Background: when a robot thumb bends, two equal links, one on each side, tie its middle segment back to a bracket at its root.

Requirements:
- Join two parallel pins of 2.5 mm, 58.03 mm apart. Turn freely on the segment's pin, and slip onto the bracket's pin, which turns with the link.
- Fit between the thumb's carrier, whose side is 6.0 mm from the middle plane, and the segment's cheek at 7.5 mm. Touch neither.
- Pass a spring coil at the thumb's base: its outside is 4.15 mm from the base pin, and the line between the link's pins comes within 7.65 mm of that pin.
- Carry half of 190 N in tension, which is what 15 N at the thumb tip causes.
- Work indoors with greased pins. 2,000 a year.

The gap is 1.5 mm, so a flat strip 1.2 mm thick fits with 0.15 mm on each side. Hard 301 stainless gives a stiff link and a wear-resistant eye without a bush, for which there is no room.

The eyes are 5 mm across and the shank between them is 3.6 mm wide. Half of that, 1.8 mm, leaves the spring coil well clear. Under 95 N the shank bears 95 / (3.6 × 1.2) = 22 MPa. Beside a hole it is 95 / ((5 - 2.53) × 1.2) = 32 MPa. Both are low, so the size follows from bearing area and handling, and the link hardly stretches. Radii of 1.5 mm blend the shank into the eyes.

The outline is laser-cut. Both holes are then reamed to 2.53 mm, since a laser edge is too rough for a close fit.

The model, in build123d:

```python
"""Side link."""

import math
from build123d import *

PIN = 2.5
PLAY = 0.03
BASE_PIN = (-14, 0)
BASE_L = 56
BASE_LEAN = 26
PUSH_PIN = (-6.3, -3.2)
SIDE_LINK_ROOT = (8.2, 4.2)
SIDE_LINK_T = 1.2


def level(z=0):
    return Plane.XY.offset(z)


def discs(plane, places, d):
    with BuildSketch(plane) as sketch:
        with Locations(*places):
            Circle(d / 2)
    return sketch.sketch


def plus(a, b):
    return tuple(u + v for u, v in zip(a, b))


def turned(place, angle):
    c, s = math.cos(math.radians(angle)), math.sin(math.radians(angle))
    return (place[0] * c - place[1] * s, place[0] * s + place[1] * c)


LINK_PIVOT = plus(BASE_PIN, SIDE_LINK_ROOT)
PUSH_PIVOT = plus(plus(BASE_PIN, turned((0, BASE_L), BASE_LEAN)), PUSH_PIN)
length = math.dist(LINK_PIVOT, PUSH_PIVOT)
radius = 2.5
thickness = SIDE_LINK_T
holes = (PIN + PLAY,) * 2

with BuildPart() as link:
    with BuildSketch() as flat:
        Rectangle(2 * radius - 1.4, length, align=(Align.CENTER, Align.MIN))
        with Locations((0, 0), (0, length)):
            Circle(radius)
        fillet(flat.vertices().filter_by_position(Axis.Y, 1, length - 1), 1.5)
    extrude(amount=thickness)
    for y, d in zip((0, length), holes):
        extrude(discs(level(), [(0, y)], d), thickness, mode=Mode.SUBTRACT)

result = link.part
```
